A pool robot's floor has an opening under its sealed electrics box. This part closes it, and a dealer removes it to change the battery. Datum: centre of the opening, on the seat; z points up into the robot.

- Floor: a rebate 125 x 296 mm, corner radius 5.3, 2.5 deep from below, round an opening of 111 x 288.
- The seat has pilot holes for 2.9 mm thread-forming screws at x ±58.7, y ±45 and ±130.
- Above it, the box's cover has cross ribs 2.2 wide at y ±13.5, ±41, ±68, ±96 and ±121, with tips at z 0.7. Between them z is free to 6.7, but only to 3.3 under the cover's rim (x ±53 to ±55, y ±141.5 to ±143.5) and to 3.8 under its screw heads (x ±47.5 at y ±27 and ±82, x ±38 at y ±137.5).
- From y ±121 outward, lengthwise ribs also come down to z 1.2.
- Flush underneath. Both sides are wet with chlorinated water.
- Pump suction pulls it inward with up to 0.05 bar.
- 20,000 a year.

Suction pushes the hatch on to its seat, about 160 N over the opening, so the screws don't carry that load. A flat plate that seats from below is enough.

It is injection moulded in ABS, 124.4 x 295.4 mm, which leaves 0.3 mm all round in the rebate. At 2.5 mm thick it lies flush. It overlaps the opening by 6.6 mm along the sides and 3.5 mm at the ends, which limits leakage of dirty water. Eight 3.2 mm holes take countersunk screws, since pan heads would stand 2.4 mm proud of the underside, which must be flush. Each hole has a recess in the outside, 5.6 mm across and 0.5 mm deep, for the head's upright rim of about 0.4 mm, and from there a 90° countersink. That leaves 0.7 mm of plate between the recesses and the long edges, so the screws, which carry little, are tightened only lightly.

Five cross ribs, 1.6 mm wide and 2.8 mm high, stiffen it. They stand at y 0, ±55 and ±110, in the gaps between the ribs of the cover above, and stop short of the seat's edge. Under full suction the plate still bows, until it rests on the cover's ribs after 0.7 mm, which does no harm. The outer edge is drafted from the seating face, where the mould parts.

The model, in CadQuery:

```python
"""Hatch. Under the motor box's cover, which comes out this way with the battery. z = 0 is its outside."""

import cadquery as cq

DRAFT = 0.6  # usual draft of the mouldings
WALL = 2.5
SMALL_CLEAR = 3.2
HEAD_R, HEAD_RIM = 2.8, 0.5  # recess for a countersunk head's upright rim: radius and depth
HATCH, HATCH_OPENING = (62.2, 147.7, 5), (55.6, 144.2, 4)  # half sizes, and corner radius
HATCH_SCREWS = [(x, y) for x in (-58.7, 58.7) for y in (-130, -45, 45, 130)]

x, y, r = HATCH
plate = cq.Sketch().rect(2 * x, 2 * y).vertices().fillet(r)
hatch = cq.Workplane("back", origin=(0, 0, WALL)).placeSketch(plate).extrude(WALL, taper=DRAFT)

ribs = (
    cq.Workplane("XY", origin=(0, 0, WALL - 1))
    .pushPoints([(0, y) for y in (-110, -55, 0, 55, 110)])
    .rect(2 * (HATCH_OPENING[0] - 1), 1.6)
    .extrude(3.8, taper=DRAFT)
)
hatch = hatch.union(ribs)

# each with a recess and a 90 degree countersink, so that the head lies flush
hatch = (
    hatch.copyWorkplane(cq.Workplane("back"))
    .pushPoints(HATCH_SCREWS)
    .circle(HEAD_R)
    .cutBlind(-HEAD_RIM)
    .copyWorkplane(cq.Workplane("back", origin=(0, 0, HEAD_RIM)))
    .pushPoints(HATCH_SCREWS)
    .cskHole(SMALL_CLEAR, 2 * HEAD_R, 90)
)

result = hatch
```
